Two bars that hold a culture vessel in its cage are lifted off by hand, each by a grip in the middle of its flat outer face. The narrower bar is 30 mm wide, in 3 mm sheet. Gloved fingertips of one hand must get under the grip. One of the grips is also the foremost point of the trolley, so it should stand out no more than 35 mm. An operator may wrongly lift the loaded cage by it, with about 155 N. It is wiped with alcohol and peroxide and must not trap dirt. With one on each bar, 60 are made a year.

A round rod bent to a U has no edges or pockets, and welds straight to the bar without screws. I use 10 mm round bar in 304, bent round a plain 20 mm former, so the grip needs no costly tooling.

The feet are 100 mm apart between centres, which leaves 90 mm between the legs for the fingers. The grip stands 30 mm high, within the 35 allowed, with 20 mm clear under the rod. That takes fingertips, not a whole hand, and suits pulling a bar off. The corners are bent to a 15 mm radius on the centre line.

For the wrong lift, I take the rod as a beam on hinged feet: 155 N x 100 / 4 = 3.9 N m. Its section modulus is 98 mm³, so the stress stays at about 40 MPa, and welded feet lower it further.

The part in CadQuery (millimetres):

```python
"""Bow grip."""

import cadquery as cq

BOW_SPAN, BOW_H, BOW_D, BOW_R = 100, 30, 10, 15
height = BOW_H
span = BOW_SPAN
d = BOW_D
radius = BOW_R

top = height - d / 2
path = (
    cq.Workplane("YZ")
    .moveTo(-span / 2, 0)
    .lineTo(-span / 2, top - radius)
    .tangentArcPoint((-span / 2 + radius, top), relative=False)
    .lineTo(span / 2 - radius, top)
    .tangentArcPoint((span / 2, top - radius), relative=False)
    .lineTo(span / 2, 0)
)

grip = cq.Workplane("XY").center(0, -span / 2).circle(d / 2).sweep(path)

result = grip
```
